- Carries 3 A DC in the storage choke of a 24 V to 5 V switching supply running at 52 kHz. The ripple current must stay under 1 A peak to peak.
- The gapped core gives 0.375 µH times the square of the turns.
- Datum: the choke's vertical axis where it meets the board's top face.
- Spool: tube 15.6 mm in diameter, with 12 mm between flanges, from 5.8 to 17.8 mm high. The flanges are 25.9 mm in diameter.
- Way out: core notches 4.5 mm wide on the +Y and -Y sides.
- Board: 1.6 mm thick, with holes of 1.3 mm at Y = ±18. A 2 mm plastic base with matching holes lies on it.
- Loss: under 0.5 W, in air up to 50 °C.
- 2,000 a year.

Ripple decides the turns. The ends leave on opposite sides, so there is always a half turn. 15½ turns give 0.375 x 15.5² = 90 µH, and the ripple is 5 V x (1 - 5/24) / (90 µH x 52 kHz) = 0.85 A. 14½ would give 79 µH and 0.97 A, too near the limit.

Enamelled copper wire of 1 mm carries 3 A at 3.8 A/mm². Eleven turns fit side by side in 12 mm, so two layers hold all 15½ and the coil ends at 20 mm in diameter, well inside the core. About 0.9 m of wire has 20 mΩ and loses 3² x 0.02 = 0.18 W.

Wire this thick is stiff enough to be its own lead, which saves two pins and two joints. The ends leave through opposite notches 6.8 mm above the board, bend down with a 1.5 mm radius at Y = ±18 and pass through base and board, with 1.4 mm showing below for the solder. Each has 1.75 mm to the notch's sides. The coil is machine wound and varnished. The last 3 mm of each end is then stripped and tinned, as solder doesn't take on enamel.

The model, in OpenSCAD:

```openscad
// Choke winding.

$fn = 96;

THICK = 1.6;
LEAD_OUT = 1.4;  // clipped leads under the board
TOP = LEAD_OUT + THICK;
POT_FLOOR = 3;
SPOOL_H = 13.6;
SPOOL_TUBE = 15.6;
SPOOL_WALL = 0.8;
CHOKE_OUT = 20;
CHOKE_WIRE = 1;
CHOKE_LEAD_Y = 18;
BASE_T = 2;
SPOOL_Z = BASE_T + POT_FLOOR + SPOOL_H / 2;

half = SPOOL_H / 2 - SPOOL_WALL;
eps = 0.01;

// A round wire, bent at its corner: out along y at height z, then down to bottom.
module wire(d, bend, start, y, z, bottom) {
    translate([0, start, z])
        rotate([-90, 0, 0])
            cylinder(d = d, h = y - bend - start + eps);
    translate([0, y - bend, z - bend])
        rotate([90, 0, 90])
            rotate_extrude(angle = 90)
                translate([bend, 0])
                    circle(d = d);
    translate([0, y, bottom])
        cylinder(d = d, h = z - bend - bottom + eps);
}

union() {
    translate([0, 0, SPOOL_Z])
        linear_extrude(2 * half, center = true)
            difference() {
                circle(d = CHOKE_OUT);
                circle(d = SPOOL_TUBE);
            }
    for (a = [0, 180])
        rotate([0, 0, a])
            wire(CHOKE_WIRE, 1.5, CHOKE_LEAD_Y / 2, CHOKE_LEAD_Y,
                 SPOOL_Z - half + CHOKE_WIRE, -TOP);
}
```
